- Insulates and locates one brush of a 110 V motor. Two a motor, 40,000 a year.
- Datum: the motor's axis; r is measured outward along the brush.
- Brass guide, 7.94 x 6.35 mm outside, with the 7.94 mm square to the housing's flat, from r = 12.5 to 27.5. It is live and must not shift. A solder tag needs its last 4 mm bare.
- A brush terminal, a 10 mm disc, must press on the guide's outer end.
- Cap: M12 x 1, thread from r = 29.9 to 33.4, screwed in from outside.
- Plastic housing: hole 15.2 mm across at r = 18, widening to 15.7 at r = 32. There it steps to 18.5 mm, with a flat 8.55 mm from the brush's axis.
- An M3 set screw reaches the side opposite the flat at r = 23.
- Brush heat; spring force 1.4 N; the cap is tightened by screwdriver.

Brush heat and a live guide call for a thermoset. Bakelite is transfer moulded round the brass guide, which fixes the guide without a fastener. The cap's thread is cut afterwards.

The body tapers from 15.4 to 14.8 mm, so it leaves the mould and slides into its hole easily. An 18 mm head seats on the step at r = 32. Its flat, 8.3 mm from the axis, stops the holder from turning when the cap is tightened. A dimple 0.8 mm deep takes the set screw, which keeps the holder from backing out.

Inside, the floor lies 0.3 mm below the guide's end, so the terminal presses on brass and not on resin. The nose ends at r = 17 and leaves 4.5 mm of guide bare for the tag. Round the thread the head's wall is 3 mm, and 2.3 mm at the flat; below the head about 1.6 mm remains.

CAD program (CadQuery, mm):

```python
"""Brush holder. The flat on its head keeps it from turning.

z runs outward along the brush, from the guide's outer end at r = 27.5.
"""

import cadquery as cq

HOLDER_D = 18
HOLDER_FLAT = 8.3
HOLDER_TOP = 7
CAP_D = 12
HOLDER_SEAT = 4.5
HOLDER_BODY = 15.4
HOLDER_NOSE = -10.5
CAP_THREAD_DEPTH = 5.4
LOCK_AT = -4.5
LOCK_R = 7.53
DIMPLE_D = 3.1
DIMPLE_DEPTH = 0.8
GUIDE_W, GUIDE_H, GUIDE_WALL, GUIDE_L = 6.35, 7.938, 0.6, 15
GUIDE_PROUD, PEG_D, PEG_AT = 0.3, 2.5, -5  # the guide stands proud of the floor, and resin keys into its cross hole


def brush_way():
    return cq.Workplane("XY").rect(GUIDE_H - 2 * GUIDE_WALL, GUIDE_W - 2 * GUIDE_WALL).extrude(-GUIDE_L)


def make_brush_guide():
    """The guide's outer block with its cross hole; brush_way() is the opening through it."""
    cross_hole = cq.Workplane("XZ", origin=(0, 0, PEG_AT)).circle(PEG_D / 2).extrude(GUIDE_W, both=True)
    return cq.Workplane("XY").rect(GUIDE_H, GUIDE_W).extrude(-GUIDE_L).cut(cross_hole)


tapped = True

holder = (
    cq.Workplane("XZ")
    .polyline([(0, HOLDER_NOSE), (HOLDER_BODY / 2 - 0.28, HOLDER_NOSE), (HOLDER_BODY / 2, HOLDER_SEAT), (HOLDER_D / 2, HOLDER_SEAT),
               (HOLDER_D / 2, HOLDER_TOP), (0, HOLDER_TOP)])
    .close()
    .revolve(360, (0, 0, 0), (0, 1, 0))
)

beyond_flat = cq.Workplane("XY", origin=(HOLDER_FLAT, 0, 0)).box(HOLDER_D, 2 * HOLDER_D, 2 * HOLDER_D, centered=(False, True, True))
holder = holder.cut(beyond_flat)

# The cap's bore widens upward
bore = (
    cq.Workplane("XY", origin=(0, 0, -GUIDE_PROUD))
    .circle((CAP_D - 1.25) / 2)
    .extrude(HOLDER_TOP + GUIDE_PROUD, taper=-0.7)
)
holder = holder.cut(bore).cut(make_brush_guide()).cut(brush_way())

if tapped:
    thread = cq.Workplane("XY", origin=(0, 0, HOLDER_TOP)).circle(CAP_D / 2).extrude(-CAP_THREAD_DEPTH)
    dimple = (
        cq.Workplane("XZ", origin=(-LOCK_R, 0, LOCK_AT))
        .polyline([(-1, 0), (-1, DIMPLE_D / 2), (DIMPLE_DEPTH, DIMPLE_D / 2), (DIMPLE_DEPTH + 0.3 * DIMPLE_D, 0)])
        .close()
        .revolve(360, (0, 0, 0), (1, 0, 0))
    )
    holder = holder.cut(thread).cut(dimple)

result = holder
```
